Each corner motor of a quadcopter is held by two 8 mm high bars that meet under it; design the diagonal one. In plan, from the aircraft's centre, the motor axis is at (114.5, 91.5) mm and the body's M3 screw at (35.5, 28.4). Two of the motor's M3 screws are this bar's, at (123.2, 87.6) and (110.6, 82.8).

The other bar, 7.5 mm wide, runs in along y = 91.5. It meets yours on a line through the motor axis at 21 degrees to x, with a 4.2 mm round knob centred at (115.8, 88.1) that must lock into your piece. A mirrored arm has the room below y = 0, and a strap passes between x = 23.5 and 26.5, up to y = 11.5.

Its share of full thrust is 10 N upward at the motor. The motor's 34 mm bell should not be the first thing to hit a wall. A control aerial lies 5 mm above one arm and must not be screened. 4,000 a year.

Ten newtons at 101 mm is about 1,010 N·mm at the body screw. A bar 9.5 mm wide and 8 mm high takes that at 10 MPa. Round the 3.2 mm screw hole I widen it to 12.5 mm, which leaves 9.3 mm of material and 10 MPa. Phenolic laminate bears this easily and does not screen the aerial, but at about 8 GPa the tip rises 1 mm; carbon would be far stiffer and would conduct.

Its outline is routed with a 3 mm cutter, so the inside corners there have at least 1.6 mm radius. The socket for the knob is 4.6 mm across, which leaves 0.2 mm all round, so the bars drop together by hand.

Outside the screws a lobe reaches 28.7 mm from the motor axis, well past the bell's 17 mm; it has a small slot through it. The inner end hooks round the strap and stops 0.1 mm short of y = 0. Turned over, the same piece fits the mirrored corners.

The part in build123d (millimetres):

```python
"""Arm. The origin lies on the motor's axis, in the arm's underside, and x runs outward along the diagonal from the aircraft's centre. The strut is the other bar."""

import math
from build123d import *

MOTOR_X, MOTOR_Y = 114.5, 91.5
DIAGONAL = math.degrees(math.atan2(MOTOR_Y, MOTOR_X))
MID_POST = (35.5, 28.4)
ARM_T = 8
M3_CLOSE = 3.2
DEEP_NOOK_R = 1.6
ARM_W, STRUT_W = 9.5, 7.5
PAD_TURN = 21  # the motor pad's axis, from the strut's line
MOTOR_PCD = 19  # four M3 on a 19 mm circle, the standard face of 28 mm motors
BOLT = MOTOR_PCD / 2 * math.sqrt(0.5)
LOBE, LOBE_R, PAD_BOSS_R, PAD_NOTCH = 18.4, 2.7, 4.1, 10.5
LOBE_SLOT_AT, LOBE_SLOT = 18.5, (6.4, 2.4)
KNOB_R, KNOB_OUT, KNOB_PLAY = 2.2, 3.6, 0.2  # jigsaw lock of arm and strut


def belt(nodes, grow=0.0):
    """The face inside a belt that runs anticlockwise round circles (x, y, r). r < 0 is a hollow and r = 0 a sharp corner.
    A bare number is a hollow of that radius (a bulge, if negative) that touches both its neighbours. grow widens the whole outline."""
    circles = []
    for k, node in enumerate(nodes):
        if not isinstance(node, tuple):
            (ax, ay, ar), (bx, by, br) = nodes[k - 1], nodes[(k + 1) % len(nodes)]
            a, b, span = abs(node + ar), abs(node + br), math.hypot(bx - ax, by - ay)
            way = math.atan2(by - ay, bx - ax) - math.copysign(math.acos((a * a + span * span - b * b) / (2 * a * span)), node)
            node = (ax + a * math.cos(way), ay + a * math.sin(way), -node)
        circles.append((Vector(node[0], node[1]), node[2] + grow if node[2] else 0))
    ways = [math.atan2((d - c).Y, (d - c).X) - math.asin(max(-1, min(1, (s - r) / (d - c).length * (1 + 1e-12)))) for (c, r), (d, s) in zip(circles, circles[1:] + circles[:1])]
    on = lambda c, r, way: c + Vector(math.sin(way), -math.cos(way)) * r
    edges, here = [], on(*circles[0], ways[-1])
    for k, (c, r) in enumerate(circles):
        if r:
            sweep = math.copysign((math.copysign(1, r) * (ways[k] - ways[k - 1])) % math.tau, r)
            edges.append(Edge.make_three_point_arc(here, on(c, r, ways[k - 1] + sweep / 2), here := on(c, r, ways[k])))
        there = on(*circles[(k + 1) % len(circles)], ways[k])
        if (there - here).length > 1e-3:
            edges.append(Edge.make_line(here, here := there))
        elif k == len(circles) - 1:
            edges[-1] = Edge.make_three_point_arc(edges[-1] @ 0, edges[-1] @ 0.5, there)
    return Face(Wire(edges))


def flipped(nodes, sx=1, sy=1):
    """The nodes mirrored, still anticlockwise."""
    out = [(n[0] * sx, n[1] * sy, n[2]) if isinstance(n, tuple) else n for n in nodes]
    return out[::sx * sy]


def turned(nodes, angle, about=(0, 0)):
    """The nodes seen from a frame at about, whose x axis is turned by angle."""
    c, s = math.cos(math.radians(angle)), math.sin(math.radians(angle))
    return [((n[0] - about[0]) * c + (n[1] - about[1]) * s, (n[1] - about[1]) * c - (n[0] - about[0]) * s, *n[2:]) if isinstance(n, tuple) else n for n in nodes]


def two(x, y):
    return [(x, y), (-x, y)]


PAD_SIDE = [(LOBE, LOBE, LOBE_R), (-1.2, 11.6, -3), (-BOLT, BOLT, PAD_BOSS_R)]
KNOB_NECK = math.sqrt((KNOB_R + DEEP_NOOK_R + 0.1) ** 2 - (KNOB_OUT - DEEP_NOOK_R - 0.1) ** 2) + 0.01


def jigsaw(side):
    """The line on which the strut (side 1) meets the arm (side -1), in the pad's frame."""
    a, b = math.radians(PAD_TURN), math.radians(DIAGONAL - PAD_TURN)
    crotch_x = -(STRUT_W / 2 * math.cos(b) + ARM_W / 2 * math.cos(a)) / math.sin(a + b)
    crotch_y = (ARM_W / 2 + crotch_x * math.sin(b)) / math.cos(b)
    gap, neck = side * KNOB_PLAY / 2, DEEP_NOOK_R + 0.1
    line = [(crotch_x, crotch_y + gap, 0), (-KNOB_NECK, -neck, -side * (neck + gap)), (0, -KNOB_OUT, side * (KNOB_R - gap)), (KNOB_NECK, -neck, -side * (neck + gap)), (PAD_NOTCH, gap, 0)]
    return line[::side]


def pad_fillet(width, angle):
    """Where a bar of that width, turned by angle from the pad's axis, runs into the boss of the inner screw: a hollow on the bar's +y side."""
    (x, y), = turned([(-BOLT, BOLT)], -angle)
    up = width / 2 + DEEP_NOOK_R
    return (x - math.sqrt((PAD_BOSS_R + DEEP_NOOK_R) ** 2 - (up - y) ** 2) - 0.01, up, -DEEP_NOOK_R)


turn, w, motor = DIAGONAL - PAD_TURN, ARM_W / 2, (MOTOR_X, MOTOR_Y)
post, = turned([MID_POST], DIAGONAL, motor)
heel = turned([(26.3, 22.5, 3), (23.3, 11, -4), (27.3, KNOB_PLAY / 2, 0), (32.2, KNOB_PLAY / 2, 0)], DIAGONAL, motor)  # ends beside the other arm of its side
root = [(post[0] + 5.2, w + 6, -6), (*post, 5.9), *heel, (post[0] + 12, -w - 41, -41)]
with BuildPart() as arm:
    with BuildSketch():
        add(belt([*flipped([pad_fillet(ARM_W, turn)], 1, -1), *turned(flipped(PAD_SIDE, 1, -1) + jigsaw(-1), turn), *root]))
        with PolarLocations(LOBE_SLOT_AT, 1, -turn - 45):
            SlotOverall(*LOBE_SLOT, mode=Mode.SUBTRACT)
    extrude(amount=ARM_T)
    with Locations(post, *turned(two(BOLT, -BOLT), turn)):
        Hole(M3_CLOSE / 2)

result = arm.part
```
